A satellite receiver sits in a round well in a drone's roof and needs a lid that keeps out rain and lets radio through. Take the well's floor as z = 0 and its axis as centre.

The well is 66.4 mm across at the floor, with an R1 corner, and opens by 2° a side; its rim is about 10 mm up at the lowest. The receiver is 48 mm across and 16 mm high, on a 50 mm disc. Three 2.2 mm self-tapping screws come up through the floor on a 29.5 mm radius, at 60, 180 and 300°, and reach 4.7 mm above it. Water must not get to their holes, because electronics lie below. A 3 mm light pipe shows the receiver's status at 265°, 13.5 mm up.

Loads are only wind and handling. We build 200 a year.

Radio has to pass, so the lid is plastic. At 200 a year I print it in PA12 powder and paint it, without a mould.

The outside is 66 mm across and 19 mm high, with the top sloping in to 52 mm. The room inside is 52 mm, which clears the disc by 1 mm all round and the receiver's top by 1.2 mm. That leaves a 7 mm wall, thick enough for the three 1.7 mm screw holes.

A face seal would have to go round each screw. Instead an O-ring of 2.5 mm cord sits in a groove round the side, 7.5 mm up, so one seal protects all the holes. The well is 66.9 mm across there and the groove's root 63 mm. The gap of 1.96 mm squeezes the cord by about 22 %.

A 1 mm chamfer at the foot clears the well's corner, so the cap seats flat.

The light pipe's hole is 3.2 mm across and lies above the O-ring, where rain could run in past the pipe. The pipe is therefore glued in all round.

The part in build123d (millimetres):

```python
"""Antenna cap."""

import math
from build123d import *

WALL = 1.8
CORNER_R = 1  # the well's corner radius, and the chamfer at the foot that clears it
CAP_D = 66
CAP_TOP_D = 52
CAP_EDGE = 14
CAP_H = 19
CAP_ROOM = 52
CAP_SCREW_R, CAP_SCREW_ANGLES = 29.5, (60, 180, 300)
CAP_SEAL_AT = 7.5
CAP_SEAL_ROOT = 63
CAP_SEAL_W = 3.4
PIPE_D, PIPE_ANGLE, PIPE_Z = 3, 265, 13.5


def polar(radius, angles):
    return [(radius * math.cos(math.radians(a)), radius * math.sin(math.radians(a))) for a in angles]


def turned(outside, inside=(), plane=Plane.XZ):
    """The half section of a turned piece. Both lists hold (diameter, length) in rising length."""
    inside = inside or [(0, outside[0][1]), (0, outside[-1][1])]
    with BuildSketch(plane) as half:
        Polygon(*[(d / 2, t) for d, t in [*outside, *inside[::-1]]], align=None)
    return half.sketch


def ring_groove(at, width, root, plane=Plane.XZ):
    """The half section of a groove round a turned piece."""
    edges = (at - width / 2, at + width / 2)
    return turned([(root + 6, t) for t in edges], [(root, t) for t in edges], plane)


def rod(d, start, way, length):
    return Solid.make_cylinder(d / 2, length, Plane(start, z_dir=way))


with BuildPart() as cap:
    revolve(turned([(CAP_D - 2 * CORNER_R, 0), (CAP_D, CORNER_R), (CAP_D, CAP_EDGE), (CAP_TOP_D, CAP_H - 0.8), (CAP_TOP_D - 10, CAP_H), (0, CAP_H)],
                   [(CAP_ROOM, 0), (CAP_ROOM, CAP_EDGE + 1), (CAP_ROOM - 8, CAP_H - WALL), (0, CAP_H - WALL)]), Axis.Z)
    revolve(ring_groove(CAP_SEAL_AT, CAP_SEAL_W, CAP_SEAL_ROOT), Axis.Z, mode=Mode.SUBTRACT)
    add([rod(1.7, (x, y, 0), (0, 0, 1), 7) for x, y in polar(CAP_SCREW_R, CAP_SCREW_ANGLES)], mode=Mode.SUBTRACT)
    add(rod(PIPE_D + 0.2, (0, 0, PIPE_Z), (*polar(1, [PIPE_ANGLE])[0], 0), CAP_D), mode=Mode.SUBTRACT)

result = cap.part
```
